- Outer half of a wall valve on a vacuum vessel: clamps the wall seal, carries a gauge, and is the seat for a turning bleed ring.
- Datum: its face against a 28 mm seal washer; the glass is 3.8 mm behind.
- Stem through the middle: 1/2-20 UNF up to 19.5 mm, then 9.5 mm across from 21 to 47, with air holes at 28.2 and 44.3. Its outer thread, 11.11 mm, must pass through the body.
- Gauge: R1/8 thread, entering 6.5 mm; case 42 mm across, upright above the valve.
- Bleed ring: PTFE, 12 mm long, 28 mm outside, with a 15° (half-angle) conical bore from 22.9 mm and a 3.5 mm hole at mid-length. It needs 0.3 mm free at both ends. A 17 x 2.5 mm O-ring round the spigot, in a recess in the ring's outer end, is squeezed to 2.15 mm by the locknut and presses the ring onto its seat.
- A locknut stops against the body's outer end.
- 68 kPa of vacuum, solvent vapour; 1,000 a year.

Everything but two radial holes is round, so the body is turned from PP rod; gauge port and bleed hole are drilled in a jig.

The thread is 22 mm deep. Beyond it the bore is 11.5 mm, which passes the stem's 11.11 mm thread and leaves a 1 mm gallery round its waist. Gauge and bleed both open into this gallery, whatever the stem's angle.

The gauge port lies at 28.2 mm, which keeps the 42 mm case about 10 mm off the glass. The 28 mm outside leaves 8.25 mm of wall for a thread that enters 6.5 mm.

The main part is 38 mm long. The spigot adds 12.6 mm: the ring's 12 mm plus 0.3 mm at each end. It tapers from 23.2 to 16.4 mm at 15°, so a ring pushed along it stays tight as it wears. Its end wall, 2.45 mm thick, is the nut's stop. A 3.5 mm hole at 44.3 mm meets the ring's.

The model, in build123d:

```python
"""Valve body. Past its thread, a gallery round the stem's waist leads to the gauge and the bleed."""

from math import radians, tan
from build123d import *

BREAK = 0.5  # what the chamfers take off the diameter: each is 0.25 mm
VALVE_D = 28
BODY_L = 38
RING_L = 12
ORING_GAP = 2.4
WASHER_T = 1.4
SEAT_D, SEAT_ANGLE, RING_GAP = 23, 15, 0.3  # the ring seals on a cone, and is free at both ends to follow heat and wear
SPIGOT_L = RING_L + 2 * RING_GAP
BLEED_D = 3.5
STEM_D = 12.7
STEM_CORE = 11.5
BODY_THREAD = 22
BODY_AT = ORING_GAP + WASHER_T
RING_AT = BODY_AT + BODY_L + RING_GAP
GAUGE_AT, BLEED_AT = 32, RING_AT + RING_L / 2
PIPE_D = 9.73


def turned(*outline):
    """The round body of an outline of (diameter, z)."""
    with BuildPart() as body:
        with BuildSketch(Plane.XZ):
            Polygon(*[(d / 2, z) for d, z in outline], align=None)
        revolve(axis=Axis.Z)
    return body.part


def radial(z, radius, side=-1):
    """A drill's place on a valve piece; the piece's -x points up in the product."""
    return Locations(Plane((side * radius, 0, z), z_dir=(side, 0, 0)))


def seat_d(z):
    """The diameter of the spigot's cone, z from the bleed ring's inner end."""
    return SEAT_D - 2 * z * tan(radians(SEAT_ANGLE))


def body_outline():
    """The outside of the body, from the spigot's end to the washer."""
    return [(seat_d(RING_L + RING_GAP), BODY_L + SPIGOT_L), (seat_d(-RING_GAP), BODY_L), (VALVE_D - BREAK, BODY_L), (VALVE_D, BODY_L - BREAK / 2),
            (VALVE_D, BREAK / 2), (VALVE_D - BREAK, 0)]


with BuildPart() as body:
    add(turned(*body_outline(), (STEM_D, 0), (STEM_D, BODY_THREAD), (STEM_CORE, BODY_THREAD), (STEM_CORE, BODY_L + SPIGOT_L)))
    with radial(GAUGE_AT - BODY_AT, VALVE_D / 2):  # Rp1/8 for the gauge
        Hole(PIPE_D / 2, VALVE_D / 2)
    with radial(BLEED_AT - BODY_AT, VALVE_D / 2):
        Hole(BLEED_D / 2, VALVE_D / 2)

result = body.part
```
